Inside a lock cylinder two turning journals are kept from sliding out of the body. Their ends are hidden in a cam, and the only access is sideways through the cam's gap. One pattern must serve both.

- Groove floor Ø11.8 mm, journal Ø12.95; the narrower groove is 1.1 wide.
- Between the cam's end face and the body's face there is 0.9 mm along the axis.
- The body's bore is Ø13; the retainer bears on the face around it and must stay inside Ø17.
- One journal is split at the groove by a slot 4.1 wide, its middle 0.45 off the axis. The retainer may turn to any angle and must not fall off there.
- Pull: 15 N, when a key is drawn out.
- 200,000 a year, never removed in service.

Side access calls for an open shape, but the slotted journal calls for one that wraps well past half way. A spring clip would have to do both at once. I use soft 304 stainless instead, blanked with straight jaws. It slips over the groove, and a forked blade then closes the jaws.

Closed, the mouth is 10 mm. Where the slot crosses it, the groove's floor still measures at least 10.7 mm, so the clip stays on at any angle.

The 11.85 mm bore lets it turn freely. At 0.76 mm thick it leaves 0.14 mm in the space beside the cam. The outline is a crescent, about 2.3 mm wide at the back and tapering to about 1.2 mm at the jaws, which makes them the part that bends. The back overlaps the body's bore by 1.7 mm. The jaws' ends are rounded.

The model, in CadQuery:

```python
"""Clip. A soft crescent: it goes into its groove open, and its tapered jaws are then closed round the groove's floor."""

import cadquery as cq

CLIP_D, CLIP_T = 16.4, 0.76
GROOVE_D = 11.8
CLIP_BORE, CLIP_MOUTH, CLIP_TAPER = GROOVE_D + 0.05, 10, 0.7  # closed so far that the jaws reach past the slot in the plug

bore = cq.Workplane("XY").circle(CLIP_BORE / 2).extrude(CLIP_T)
mouth = cq.Workplane("XY").rect(CLIP_D, CLIP_MOUTH, centered=(False, True)).extrude(CLIP_T)

clip = (
    cq.Workplane("XY")
    .moveTo(-CLIP_TAPER, 0)
    .circle(CLIP_D / 2 - CLIP_TAPER)
    .extrude(CLIP_T)
    .cut(bore)
    .cut(mouth)
    .edges("|Z")
    .fillet(CLIP_T / 2)
)

result = clip
```
